Wanted: a shelf along the side of a robot's base, for a cable chain to lie on and a wiring box to stand on. 500 a year. Lengths are from the base's front end, heights from the machine bed, in mm.

- Chain: 61 wide; its lower run lies between about 20 and 215. Its end piece is held by two M5 screws side by side, 30 apart, near 240, and may need shifting lengthways.
- Wiring box: from 440 to 590, four M5 screws in the same two lines, 113 apart
- Chain and box seat at height 22
- Three flat hangers on the base's side, at 70, 295 and 520, each with two M3 screws 14 apart at height 14.5, into the shelf's edge
- Room: 80 wide, and from the bed up to the seat
- Load about 20 N in all
- Dry, indoors

Everything here is screwed on in lines that run lengthways, and some of it has to shift. So the shelf is a slotted profile: 6063-T6, extruded, sawn to 560 mm, its ends deburred.

It is 70 mm wide, which leaves the 61 mm chain 4.5 mm on each side, and 15 mm high, so it hangs 7 mm clear of the bed. Two 8 mm slots in the top, 30 mm apart, take M5 slot nuts for the chain's end and the box alike. A smaller slot in each edge, at half height, takes the hangers' M3 nuts. The section also has a slot underneath and three 4.2 mm ports.

It runs from 30 to 590 mm, under nearly all of the chain's lower run and to the box's far end. With a hanger every 225 mm and about 20 N in all, strength isn't in question. The T-slots set the height: the top ones are 8.7 mm deep and leave 6.3 mm below them.

CAD program (build123d, mm):

```python
"""X support, the shelf: y = 0 is its front end, 30 behind the base's, and z = 0 its underside, 7 above the bed."""

from build123d import *

AHEAD = (0, 1, 0)
SIDES = (-1, 1)
SUPPORT_W, SUPPORT_H, SUPPORT_R, SUPPORT_PORT = 70, 15, 2.3, 4.2
TOP_SLOT, EDGE_SLOT, UNDER_SLOT = (8, 2.2, 16.2, 5.3, 8.7, 10.8), (6.4, 2.6, 11.6, 4.6, 6.7, 6), (5.8, 1.8, 11.8, 3.7, 5.9, 7.2)
TOP_SLOT_X, SUPPORT_PORTS = 15, [(-24.4, 4.3), (0, 10.7), (24.4, 4.3)]
X_SUPPORT_L = 560


def both_sides(half):
    """A symmetric outline from its right half, listed from the bottom up."""
    return half + [(-x, z) for x, z in reversed(half)]


def slot_outline(opening, lip, room, straight, depth, floor):
    """A T-slot that opens at y = 0 and lies below it."""
    return both_sides([(floor / 2, -depth), (room / 2, -straight), (room / 2, -lip), (opening / 2, -lip), (opening / 2, 0)])


def support_section():
    with BuildSketch() as section:
        with Locations((0, SUPPORT_H / 2)):
            RectangleRounded(SUPPORT_W, SUPPORT_H, SUPPORT_R)
        with Locations(*[(side * TOP_SLOT_X, SUPPORT_H) for side in SIDES]):
            Polygon(*slot_outline(*TOP_SLOT), align=None, mode=Mode.SUBTRACT)
        for side in SIDES:
            with Locations((side * SUPPORT_W / 2, SUPPORT_H / 2)):
                Polygon(*slot_outline(*EDGE_SLOT), align=None, rotation=-90 * side, mode=Mode.SUBTRACT)
        Polygon(*slot_outline(*UNDER_SLOT), align=None, rotation=180, mode=Mode.SUBTRACT)
        with Locations(*SUPPORT_PORTS):
            Circle(SUPPORT_PORT / 2, mode=Mode.SUBTRACT)
    return section.sketch


length = X_SUPPORT_L

with BuildPart() as support:
    extrude(Plane.XZ * support_section(), length, dir=AHEAD)

result = support.part
```
